Turned by hand through 90°, this part holds one end of a pool robot's bottom lid. Datum: pivot axis and the lid's underside; x toward the robot's side, depths below the lid, in mm.

- Pivot: a 7.9 pin on the lid, 3.9 deep, with a spring washer of 16 under the latch.
- The lid ends at x = 20.4. The side plate is at x = 21 to 24, with a slot 44 wide whose floor is 3.2 deep.
- The lid may stand 1.5 low when turning starts. The latch must draw it home.
- Stop pins of 4, 3 deep, at (-18, 11) and (11, -18).
- A 4 mm pin, 8.5 deep, 32.5 from the pivot at 208° from x, is there to click against when shut.
- Holds 75 N of the lid's load.
- Stays within 13 depth.
- Works with wet fingers, no tools.
- 60,000 a year.

The lid's edge rests on the blade less than 1 mm from the side plate that carries it, so the 75 N hardly bends it. A blade 18 mm wide and 3.2 mm thick fills the depth down to the slot's floor and reaches x = 26, through the plate.

The blade's leading edge is ramped by 2.2 mm over 8 mm, to enter the plate's slot while the lid is low, ride up on the slot's floor and lift the lid as it turns. The blade's corner is rounded by 5 and meets the plate 1 mm behind the leading edge, where the ramp has risen 2.2 x 6.96 / 8 = 1.91 mm, 0.4 more than the 1.5 mm needed. A ramp of 1.6 mm would have risen only 1.39 mm there, and the blade would butt against the plate. At its edge the blade is still 1 mm thick. Behind the ramp the underside is flat, so the load doesn't turn the latch back.

A curved spring finger, 2.2 mm thick and about 18 mm long, ends in a round nose that rides 1.1 mm over the click pin. The strain is 1.5 x 2.2 x 1.1 / 18.4², about 1%, which acetal repeats without tiring. The tail meets the stop pins at both ends of the turn, and a fin under it gives wet fingers a hold. All of it comes from one simple mould.

CAD program (build123d, mm):

```python
"""Latch. Z is the pivot axis and points up; the lid's underside is at z = 22, so depths count down from there. A spring finger round its tail clicks behind a pin of the lid when it is shut: 7 N at the fin's end, and as much again from the gasket's friction."""

import math
from build123d import *

DRAFT = 0.7
LATCH_Z = 18.8
LID_Z = 22
LATCH_REACH = 26
LATCH_WIDTH = 18
LATCH_PIVOT = 7.9
LATCH_FIN = 13.5
LATCH_RAMP = 2.2  # 1.9 where the blade's rounded corner meets the plate
FINGER_R, FINGER_THICKNESS, FINGER_GAP, FINGER_ROOT, FINGER_NOSE = 29.6, 2.2, 0.6, 166, 203  # root and nose: angles from the blade
DETENT_D = 4
CUT, KEEP = Mode.SUBTRACT, Mode.INTERSECT
ON_BASE = (Align.CENTER, Align.CENTER, Align.MIN)


def slope(degrees):
    return math.tan(math.radians(degrees))


def polar(radius, degrees):
    return radius * math.cos(math.radians(degrees)), radius * math.sin(math.radians(degrees))


def rectangle(u0, u1, v0, v1, radius=0):
    return [(u0, v0, radius), (u1, v0, radius), (u1, v1, radius), (u0, v1, radius)]


def outline(corners, inset=0.0):
    """A face through corners (u, v, radius) that run anticlockwise, drawn in by inset."""
    points, bends = [Vector(u, v) for u, v, _ in corners], []
    for k, (point, (*_, radius)) in enumerate(zip(points, corners)):
        a, b = (point - points[k - 1]).normalized(), (points[(k + 1) % len(points)] - point).normalized()
        turn = math.atan2(a.cross(b).Z, a.dot(b))
        point += Vector(0, 0, 1).cross(a + b) * (inset / (1 + a.dot(b)))
        reach = max(radius - math.copysign(1, turn) * inset, 0.3) * math.tan(abs(turn) / 2) if radius else 0
        bends.append((point - a * reach, a, point + b * reach))
    edges = []
    for k, (start, heading, end) in enumerate(bends):
        edges.append(Edge.make_line(bends[k - 1][2], start))
        if start != end:
            edges.append(Edge.make_tangent_arc(start, heading, end))
    return Face(Wire(edges))


def prism(corners, z0, z1, draft=DRAFT, inset=0.0, on=Plane.XY):
    """An outline drawn from z0 to z1, narrowing by the draft."""
    if not draft:
        return Solid.extrude(on.offset(z0) * outline(corners, inset), on.z_dir * (z1 - z0))
    ends = (0, z0), (abs(z1 - z0) * slope(draft), z1)
    return Solid.make_loft([on.offset(z) * outline(corners, inset + lean).outer_wire() for lean, z in ends], ruled=True)


def pad(corners, z0, z1, mode=Mode.ADD, **how):
    """Adds a drafted pad or rib to the part, or cuts a pocket."""
    add(prism(corners, z0, z1, **how), mode=mode)


def peg(d, z0, z1, mode=Mode.ADD, draft=DRAFT):
    """Adds a round boss to the part, or cuts a hole: d across at z0, narrowing by the draft toward z1."""
    length, turn = abs(z1 - z0), (0 if z1 > z0 else 180, 0, 0)
    with Locations((0, 0, z0)):
        if draft:
            Cone(d / 2, d / 2 - length * slope(draft), length, rotation=turn, align=ON_BASE, mode=mode)
        else:
            Cylinder(d / 2, length, rotation=turn, align=ON_BASE, mode=mode)


def wedge(start, end, radius=60):
    """The corners of a slice about Z between two angles."""
    return [(0, 0, 0), *((*polar(radius, angle), 0) for angle in (start, (start + end) / 2, end))]


def bow(inner, outer, start, end, z0, z1):
    """A drafted wall about Z, between two radii and two angles."""
    with BuildPart() as part:
        peg(2 * outer, z0, z1)
        peg(2 * inner, z0, z1, CUT, draft=-DRAFT)
        pad(wedge(start, end), z0, z1, KEEP)
    return part.part


def latch_ramp():
    """What is taken from under the blade's leading edge: it draws a lid home that stands 1.5 off its seat."""
    edge = -LATCH_WIDTH / 2
    return prism([(edge - 1, LATCH_Z, 0), (-1, LATCH_Z, 0), (edge, LATCH_Z + LATCH_RAMP, 0), (edge - 1, LATCH_Z + LATCH_RAMP, 0)], 12, LATCH_REACH + 1, 0, on=Plane.YZ)


with BuildPart() as part:
    pad(rectangle(-24, LATCH_REACH, -LATCH_WIDTH / 2, LATCH_WIDTH / 2, 5), LATCH_Z, LID_Z, draft=0.5)
    add(latch_ramp(), mode=CUT)
    pad(rectangle(-23, -10, -1.4, 1.4, 1), LATCH_Z, LATCH_FIN, draft=2)
    for end in LID_Z - FINGER_GAP, LATCH_FIN:
        add(bow(FINGER_R - FINGER_THICKNESS, FINGER_R, FINGER_ROOT - 4, FINGER_NOSE, LATCH_Z, end))
        add(bow(FINGER_R - 9, FINGER_R, FINGER_ROOT - 7, FINGER_ROOT, LATCH_Z, end))
        with Locations(polar(FINGER_R, FINGER_NOSE)):
            peg(DETENT_D, LATCH_Z, end)
    peg(LATCH_PIVOT + 0.25, LATCH_Z, LID_Z, CUT, draft=-0.5)

result = part.part
```
